Grease has to stay with the gears of our joint actuator, and the carrier needs a bearing at its rear end. This cover does both. Measure z from the output face and angles from +x.

It sits on the ring gear at z = 17.5, on a film of sealant, centred in a 64 mm bore that ends at z = 19.3. Eight M2.5 screws come from the front on a 54 mm circle from 12.5°, with their tips at z = 21.6, and must find their threads here. A 2.5 mm dowel at 35° on that circle ends at z = 18.8.

The bearing is sealed, 35 × 44 × 5 mm, with its front face at z = 19.4, and takes 680 N radially. Below it, planets sweep 48.5 mm up to z = 18.5.

The rotor turns close above: its underside is at z = 22.2, and at z = 25.5 within 47.6 mm across; within 34 mm it comes down to 24.9. Yearly: 2,000, running warm.

Pilot and bearing seat decide how true the carrier runs, so both are turned in one chucking, from 6061-T6 tube.

The bearing goes in from the gear side, against a lip 0.6 mm thick. Its seat has 0.025 mm of grip, since aluminium grows away from the steel ring when warm. The wall round it is 1.2 mm, which leaves 0.6 mm to the rotor at the side and 0.5 mm above.

Below the bearing the room opens to 49.8 mm, 0.65 mm clear of the planets. The rim there needs only 1.1 mm. Where screws and dowel pass, ears 5.4 mm wide reach out, and their turned ends form the 63.98 mm pilot. This takes out the metal between them. The ears are 4.2 mm high, almost all of it thread in use, and stop 0.5 mm under the rotor. The dowel passes into a loose 2.7 mm hole, so it does not fight the pilot.

The part in CadQuery (millimetres):

```python
"""Gear cover. Shuts the grease in, holds the carrier's tail bearing, and is the nut of the front screws."""

from math import cos, hypot, radians, sin
import cadquery as cq

TOP_Z = 38.5
EDGE, LEAD_IN, BREAK = 0.5, 0.3, 0.2  # how far the ears are drawn past the pilot; chamfers: mouths of fits, other edges
MOUNT_COUNT = 8
MOUNT_ANGLE = 12.5
RING_PCD = 54  # 8 x M2.5 from the front, through stator seat and ring gear into the gear cover
CLEARANCE = {2: 2.2, 2.5: 2.7}
SNUG = 0.02
WARM_GRIP = 0.025
TAIL_BEARING = (35, 44, 5)  # 6707, 1.6 kN static; the carrier slides in it
TAIL_Z = 19.4
TAIL_TOP = TAIL_Z + TAIL_BEARING[2]
PEG_ANGLE = 35
RING_Z = 12.5
RING_T = 5
RING_RIM_D = 52
EAR_W = 5.4
EAR_BLEND = 2.5
RING_TOP = RING_Z + RING_T
GEAR_ROOM_D = 49.8
GEAR_ROOM_TOP = 18.9
SEAT_BORE_D = 64
EAR_TOP, TAIL_BOSS_D, TAIL_LIP_D, TAIL_LIP_Z = 21.7, 46.4, 41.4, 25


def polar(r, angle):
    return r * cos(radians(angle)), r * sin(radians(angle))


def on_circle(d, angles):
    return [polar(d / 2, a) for a in angles]


def around(count, first=0):
    return [first + k * 360 / count for k in range(count)]


RING_SPOTS = on_circle(RING_PCD, around(MOUNT_COUNT, MOUNT_ANGLE))
PEG_SPOT = polar(RING_PCD / 2, PEG_ANGLE)
TAIL_SEAT_D = TAIL_BEARING[1] - WARM_GRIP
GEAR_COVER = [(GEAR_ROOM_D, RING_TOP), (SEAT_BORE_D - SNUG, RING_TOP, LEAD_IN), (SEAT_BORE_D - SNUG, EAR_TOP, BREAK), (TAIL_BOSS_D, EAR_TOP),
              (TAIL_BOSS_D, TAIL_LIP_Z, BREAK), (TAIL_LIP_D, TAIL_LIP_Z), (TAIL_LIP_D, TAIL_TOP), (TAIL_SEAT_D, TAIL_TOP),
              (TAIL_SEAT_D, GEAR_ROOM_TOP, LEAD_IN), (GEAR_ROOM_D, GEAR_ROOM_TOP)]


def chamfered(corners):
    """The (radius, z) points of a half section, with its chamfers cut."""
    points = []
    for k, (d, z, *cut) in enumerate(corners):
        for other in (corners[k - 1], corners[(k + 1) % len(corners)]) if cut else ():
            share = cut[0] / hypot((other[0] - d) / 2, other[1] - z)
            points.append((d / 2 + share * (other[0] - d) / 2, z + share * (other[1] - z)))
        if not cut:
            points.append((d / 2, z))
    return points


def on_rim(edge):
    center = edge.Center()
    return abs(2 * hypot(center.x, center.y) - RING_RIM_D) < 0.01


def eared_blank(z, height):
    """A slim rim with an ear for each screw and one for the dowel; the ears' turned ends are the pilot."""
    base = cq.Workplane("XY", origin=(0, 0, z))
    # the disc's seam is turned into the first ear
    blank = base.circle(RING_RIM_D / 2).extrude(height).rotate((0, 0, 0), (0, 0, 1), MOUNT_ANGLE)
    ear = base.box(SEAT_BORE_D / 2 + EDGE, EAR_W, height, centered=(False, True, False))
    for a in (*around(MOUNT_COUNT, MOUNT_ANGLE), PEG_ANGLE):
        blank = blank.union(ear.rotate((0, 0, 0), (0, 0, 1), a))
    return blank.edges("|Z").filter(on_rim).fillet(EAR_BLEND)


cover = (
    cq.Workplane("XZ")
    .polyline(chamfered(GEAR_COVER))
    .close()
    .revolve(360, (0, 0, 0), (0, 1, 0))
    .intersect(eared_blank(RING_TOP, TAIL_LIP_Z - RING_TOP))
    .cut(cq.Workplane("XY").pushPoints(RING_SPOTS).circle(2.5 / 2).extrude(TOP_Z))
    .cut(cq.Workplane("XY").pushPoints([PEG_SPOT]).circle(CLEARANCE[2.5] / 2).extrude(TOP_Z))
)

result = cover
```
